A spray nozzle hangs under a drone's motor pod on a rubber sleeve, so that it gives way when it hits a branch. Your part joins that sleeve to the pod.

Zero is the flat underside of the pod's cover, z up. At the centre the cover has a conical boss, 24 mm across at z = 0 and 9.9 mm at -2.5, followed by a 9.9 mm pin down to z = -5. Four tapped M3 holes lie on a 36 mm circle. Other screw heads begin 34 mm from the centre.

The rubber sleeve has a 15 mm bore and is 23 mm outside. The nozzle's tube starts inside it at z = -43, and at least 15 mm of sleeve must stay free to flex. The hanging parts weigh about 0.1 kg. Vibration, spray and rinsing. 800 a year.

The part is a flange with a spigot, round about one axis, so it is turned from aluminium 6061-T6, drilled and anodised against the spray.

The flange is 46 mm across and 4.5 mm thick, with four 3.4 mm holes. Screw heads fit between its edge and the 23 mm sleeve, and it stays well inside the neighbouring heads at 34 mm. A 10 mm bore slides over the cover's 9.9 mm pin and centres the part. Above it a conical recess clears the boss, so the flange seats on the flat.

The spigot is 16 mm, which stretches the 15 mm rubber. A 17 mm barb on its last 5 mm keeps vibration from working the sleeve off. The spigot is 22 mm long and ends at z = -26.5, so 16.5 mm of rubber stays free above the nozzle's tube.

The part in build123d (millimetres):

```python
"""Nozzle flange."""

import math
from build123d import *

CLEAR = {3: 3.4, 4: 4.5, 5: 5.5}
COVER_BOSS_D = 24
COVER_BOSS_H = 2.5
FLANGE_D, FLANGE_T, FLANGE_PCD, FLANGE_SPIGOT, FLANGE_BORE = 46, 4.5, 36, 22, 10
DROP_D = 16
BARB_D, BARB_L = 17, 5  # the boot is pushed over a barb
FLANGE_TIP = -FLANGE_T - FLANGE_SPIGOT
FLANGE_OUTSIDE = [(DROP_D / 2 - 1, FLANGE_TIP), (BARB_D / 2, FLANGE_TIP + BARB_L - 1), (BARB_D / 2, FLANGE_TIP + BARB_L), (DROP_D / 2, FLANGE_TIP + BARB_L), (DROP_D / 2, -FLANGE_T), (FLANGE_D / 2, -FLANGE_T), (FLANGE_D / 2, 0)]
FLANGE_INSIDE = [(FLANGE_BORE / 2, FLANGE_TIP), (FLANGE_BORE / 2, -COVER_BOSS_H - 0.2), (COVER_BOSS_D / 2 + 0.5, 0)]
UP = (Align.CENTER, Align.CENTER, Align.MIN)


def outline(points, plane=Plane.XY):
    with BuildSketch(plane) as s:
        Polygon(*points, align=None)
    return s.sketch


def about_z(outside, inside=None):
    """Half section of a turned piece; both lists (radius, height) run from the same end."""
    return outline([*outside, *reversed(inside or [(0, outside[0][1]), (0, outside[-1][1])])], Plane.XZ)


def peg(at, along, d, length, mode=Mode.ADD):
    with Locations(Plane(at, z_dir=along)):
        Cylinder(d / 2, length, align=UP, mode=mode)


def hole(at, along, d, depth):
    peg(at, along, d, depth, Mode.SUBTRACT)


def circle_of(d, count=4, start=45):
    return [(d / 2 * math.cos(a), d / 2 * math.sin(a)) for a in (math.radians(start + 360 * k / count) for k in range(count))]


with BuildPart() as p:
    revolve(about_z(FLANGE_OUTSIDE, FLANGE_INSIDE), Axis.Z)
    for x, y in circle_of(FLANGE_PCD):
        hole((x, y, 0), (0, 0, -1), CLEAR[3], FLANGE_T)

result = p.part
```
